The hub of a slowly turning rack platter is open at the top, where a lock nut holds it on its axle. A cover is needed that keeps dust and wiping liquid out of the bearing below, and that a technician can take off by hand to reach the nut.

- Hub end: 60 mm outside diameter, 43 mm bore with a 1 mm chamfer at its mouth
- The fixed axle ends 7 mm below the hub's end face and must not be touched; the cover turns with the hub
- Racks stand beyond 110 mm radius
- No load but its own weight
- Wiped with 70 % ethanol, 15 to 35 °C
- 100 a year

Nothing pulls on this cover, so it needs no screw or thread: it lies in the hub by its own weight. It is turned in one piece from 6061-T6 and anodised, which stands the ethanol.

A plug of 42.9 mm enters the 43 mm bore with 0.05 mm a side. That is close enough to centre the cap and still lets it lift out by hand. The plug is 5 mm long, which leaves 2 mm above the end of the fixed axle. A 1 mm chamfer on its lower edge helps it into the bore.

The rim is 60 mm across, flush with the hub, and covers the joint so that liquid wiped over the top runs off outside. It is 5 mm thick, which gives the fingers an edge to hold, and its upper edge is chamfered 1 mm. The solid cap weighs about 21.2 cm³ x 2.7 = 57 g, enough to keep it down on a slow platter.

CAD program (build123d, mm):

```python
"""Hub cap."""

from build123d import *

ON = (Align.CENTER, Align.CENTER, Align.MIN)
PLATTER_T = 12
HUB_MOUTH = 43
HUB_H = 117
CAP_T = 5
HUB = [(50, PLATTER_T), (92, 9), (60, HUB_H - PLATTER_T - 9)]  # turned pieces: diameter and length of each step
CAP = [(HUB_MOUTH - 0.1, 5), (HUB[2][0], CAP_T)]  # a dust cap that lifts off for the hub's nut


def turned(steps, z=0):
    for d, length in steps:
        with Locations((0, 0, z)):
            Cylinder(d / 2, length, align=ON)
        z += length


with BuildPart() as cap:
    turned(CAP, -CAP[0][1])
    ends = cap.edges().filter_by(GeomType.CIRCLE).sort_by(Axis.Z)
    chamfer([ends[0], ends[-1]], 1)

result = cap.part
```
